Please design the housing for the upper bush on a saw's second column. It stands on a steel shelf, is welded to it, and is then bored together with the shelf and a block below.

Heights count from the shelf's top, on the column's axis:

- bush, 128 mm outside and 50 long, pressed in: 19 to 69
- wiper ring, 128 outside and 8 high: directly above, level with your top face
- two M10 grease nipples with threads 5 long, facing the rear: at 15, for the space below the bush, and at 39, for the bush's groove
- a plate of the same frame: at 117, with a 134 mm hole on the column's axis, through which bush and wiper come down

The shelf is 168 mm wide from front to rear. The bush is loaded only forward and backward; take 3.3 kN, half the frame's weight. Coolant runs down the column. Yearly need: 300.

Bush and wiper end at 77 mm, so that is the collar's height. The shape is a plain ring, sawn from thick S235 tube. Tube saves drilling out a solid slice, and S235 welds to the shelf without preheating.

The outside is 144 mm. Around the 128 bore this leaves a wall of 8, and 12 mm of shelf in front and behind for the weld. The load is mild: 3.3 kN on a 115 x 50 bush is 0.6 N/mm².

The bore is finished only after welding, in one pass with shelf and block, because the weld's heat would pull a finished seat out of line.

At 15 and 39 a 16 mm flat is cut into the rear. It gives each nipple a square seat and leaves 6 mm of wall for its 5 mm of thread.

The part in CadQuery (millimetres):

```python
"""Slide collar."""

import cadquery as cq

BUSH_D = 128
SLIDE_Z = (1075, 1168, 1183, 1260)  # block, shelf and collar on the right column
NIPPLES = (1198, 1222)

nipples = [(0, z - SLIDE_Z[2]) for z in NIPPLES]
result = (
    cq.Workplane("XY")
    .circle(144 / 2)
    .circle(BUSH_D / 2)
    .extrude(SLIDE_Z[3] - SLIDE_Z[2])
    .copyWorkplane(cq.Workplane("XZ", origin=(0, -70 - 4, 0)))
    .pushPoints(nipples)
    .cboreHole(10, 16, 4, depth=4 + 10)
)
```
